- One push of up to 50 N, anywhere along this part, must switch all three poles of a circuit breaker.
- It joins three phenolic handle tips at 25.4 mm pitch, measured from the middle one. Each tip is 11.2 mm wide along the row. Its end is 6.6 mm thick, and both faces slope inward at 5° over the next 4.6 mm, down to 5.8 mm.
- The handles turn together through 41° about an axis 19.6 mm behind their ends.
- It goes on last, when the breaker is complete, and must then come off neither forward nor sideways.
- Room: 4 mm in front of the tips, because of the panel door, and 76 mm along the row, between other breakers.
- It is touched by hand, indoors, and lies near nothing live.
- Make 150,000 a year.

The handle tips are already dovetails, so a channel closed over them holds without screws or holes in the phenolic. I stamp it from 0.6 mm mild steel in a progressive die and paint it.

It is 62 mm long, which ends it flush with the outer handles. The flanges are 3.8 mm deep, inside the 4.6 mm slope, and lean in at the same 5°, so the tie can't pull off forward.

The worst push is 50 N at one end. The other two handles then resist with 16.7 N each, 25.4 and 50.8 mm away, which makes 1,270 N mm. With the flanges 6.9 mm apart, that is 1,270 / 6.9 / (0.6 × 3.8) = 81 MPa, which mild steel carries.

Three half-dents, 0.8 mm high, stop it sliding sideways. They are staked at the ends of windows in the web, where the free edge gives each a square face toward its handle. The tie can shift 1.1 mm one way and 2 mm the other.

The model, in CadQuery:

```python
"""Handle tie."""

from math import cos, radians, sin, tan
import cadquery as cq

PITCH = 25.4
HEAD_SIDE = 5.6
HEAD_T = 6.6
DOVETAIL = 5
TIE_L, TIE_T, TIE_R, TIE_DEPTH = 2 * (PITCH + HEAD_SIDE), 0.6, 0.4, 3.8
TIE_WINDOW_H, TIE_WINDOW_R, TIE_WINDOWS = 4.3, 0.8, [(-23.6, 11.6), (0, 13.4), (23.6, 11.6)]  # middle, length
DENTS, DENT_R, DENT_H = (-17.8, 6.7, 17.8), 2, 0.8


def tie_blank():
    """The channel before it is staked: its web's inner face is at X = 0, and it runs along Z."""
    a = radians(DOVETAIL)
    side = HEAD_T / 2 + TIE_T / 2 + TIE_T / 2 * tan(a)
    lip = side - (TIE_DEPTH + TIE_T / 2) * tan(a)
    dx, dy = TIE_T / 2 * sin(a), TIE_T / 2 * cos(a)  # from the middle of a lip's end to its corners
    corner = TIE_T / 2 * (tan(a) + 1 / cos(a))  # from the middle of the strip to its sharp corners, along Y
    half = [
        (-TIE_T, side + corner),
        (TIE_DEPTH + dx, lip + dy),
        (TIE_DEPTH - dx, lip - dy),
        (0, side - corner),
    ]
    tie = (
        cq.Workplane("XY")
        .polyline(half + [(x, -y) for x, y in reversed(half)])
        .close()
        .extrude(TIE_L / 2, both=True)
    )
    tie = tie.edges("|Z").filter(lambda e: abs(e.Center().x) < 1e-4).fillet(TIE_R)
    tie = tie.edges("|Z and <X").fillet(TIE_R + TIE_T)
    for middle, length in TIE_WINDOWS:
        window = (
            cq.Workplane("YZ")
            .center(0, middle)
            .rect(TIE_WINDOW_H, length)
            .extrude(-TIE_T)
            .edges("|X")
            .fillet(TIE_WINDOW_R)
        )
        tie = tie.cut(window)
    return tie


ball = (DENT_R ** 2 + DENT_H ** 2) / (2 * DENT_H)
# half a dimple at a window's end, staked in beside the handle
dent = (
    cq.Workplane("YZ", origin=(DENT_H - ball, 0, 0))
    .sphere(ball)
    .intersect(cq.Workplane("XY").box(ball, 2 * ball, ball, centered=(False, True, False)))
)
tie = tie_blank()
for at in DENTS:
    turned = dent.rotate((0, 0, 0), (1, 0, 0), 180 if at > PITCH / 2 else 0)
    tie = tie.union(turned.translate((0, 0, at)))
    tie = tie.cut(turned.translate((-TIE_T, 0, at)))

result = tie
```
